A helium compressor under a laboratory bench has mains gear and hot pipes inside. Its two ends are closed by panels; its long sides and top still need an enclosure that one person can lift off for service.

Heights are from the floor, lengths from the middle of the cabinet.

- End panels: outer faces at ±250, 442 wide, tops at 448. Their side flanges hold M6 nuts at ±237.5, at heights 120 and 395, on both sides.
- The contents reach no higher than 448. The base's edge lies between 55 and 73, and the castor wheels turn below 50.
- The bench allows 520 in height and in width.
- Air must cool the electrics by convection alone, day and night.
- No opening may admit a 12.5 mm test ball.
- 300 a year, without a press tool of its own.

Two sides and a top can be one folded U, with no seams to weld. I make it of 1.5 mm DC01, 500 long. It is 442 inside, to lie on the flanges of the end panels, and so 445 outside. Its legs run from 55 to 455 mm above the floor: they cover the base's edge and stay clear of the wheels.

Convection needs a low inlet and a high outlet. Each side has two banks of 100 slots, with their middles 200 mm apart in height. Over both sides, each level has 92 cm² open (200 × 46 mm²). The slots are 16 by 3 mm, far too narrow for a 12.5 mm ball.

A punching machine makes the 400 slots with a standard tool, and a press brake makes the two bends. Eight 7 mm holes give the M6 screws 1 mm of play, because the panels stand where their own bolts leave them. The cover is powder-coated. The coat insulates it from its screws, so a loose mains wire could make it live if it had no earth lead of its own. Before it is coated, a bought 6.3 mm earth tab is therefore stud-welded inside the side towards -y, at -35 along the cabinet and 105 above the floor, and masked to stay bare. A 1.5 mm² green-yellow lead joins it to the earthed base, long enough to stay on until the cover is lifted clear.

CAD program (FreeCAD, mm):

```python
"""Cover, as it stands: z = 0 is the floor and x = 0 the cabinet's middle; the middle of its width lies at y = MIDDLE_Y."""

import FreeCAD as App
import Part
from FreeCAD import Vector

PY = Vector(0, 1, 0)
CLEAR = {3: 3.6, 4: 4.5, 6: 7, 8: 9}
LENGTH, TOP, SKIRT = 500, 455, 55
WIDTH, MIDDLE_Y = 445, 5
SHEET = 1.5
COVER_R = 2
SLOT_L, SLOT_W = 16, 3
SLOT_PITCH, SLOT_ROW, SLOT_COLUMNS, SLOT_ROWS = 19.5, 15.25, 20, 5
SLOT_BANKS = ((5, 374), (5, 174))  # x, z of each bank's middle
COVER_SCREW_X, COVER_SCREW_Z = 237.5, (120, 395)
FRONT = -LENGTH / 2


def rounded_block(inset, r):
    """Block lying inset from the cover's sides and top, with its long top edges rounded to r."""
    corner = Vector(FRONT, MIDDLE_Y - WIDTH / 2 + inset, SKIRT)
    block = Part.makeBox(LENGTH, WIDTH - 2 * inset, TOP - inset - SKIRT, corner)
    edges = [e for e in block.Edges
             if abs(e.CenterOfMass.x) < 0.01 and e.CenterOfMass.z > TOP - inset - 0.01]
    return block.makeFillet(r, edges)


def slot_cutter():
    """Slot along x, centred on the y axis and long enough to pass through both sides."""
    a, r = (SLOT_L - SLOT_W) / 2, SLOT_W / 2
    y = -WIDTH
    wire = Part.Wire([
        Part.LineSegment(Vector(-a, y, -r), Vector(a, y, -r)).toShape(),
        Part.Arc(Vector(a, y, -r), Vector(a + r, y, 0), Vector(a, y, r)).toShape(),
        Part.LineSegment(Vector(a, y, r), Vector(-a, y, r)).toShape(),
        Part.Arc(Vector(-a, y, r), Vector(-a - r, y, 0), Vector(-a, y, -r)).toShape(),
    ])
    return Part.Face(wire).extrude(PY * (2 * WIDTH))


cover = rounded_block(0, COVER_R + SHEET).cut(rounded_block(SHEET, COVER_R))

slot = slot_cutter()
cutters = []
for bank_x, bank_z in SLOT_BANKS:
    for i in range(SLOT_COLUMNS):
        for j in range(SLOT_ROWS):
            x = bank_x + (i - (SLOT_COLUMNS - 1) / 2) * SLOT_PITCH
            z = bank_z + (j - (SLOT_ROWS - 1) / 2) * SLOT_ROW
            cutters.append(slot.translated(Vector(x, 0, z)))
for i in (-1, 1):
    for z in COVER_SCREW_Z:
        cutters.append(Part.makeCylinder(CLEAR[6] / 2, 2 * WIDTH, Vector(i * COVER_SCREW_X, -WIDTH, z), PY))

# The earth tab is a bought piece, stud-welded inside the -y side at x = -35, z = 105 before coating, and masked
result = cover.cut(Part.makeCompound(cutters))
Part.show(result)
```
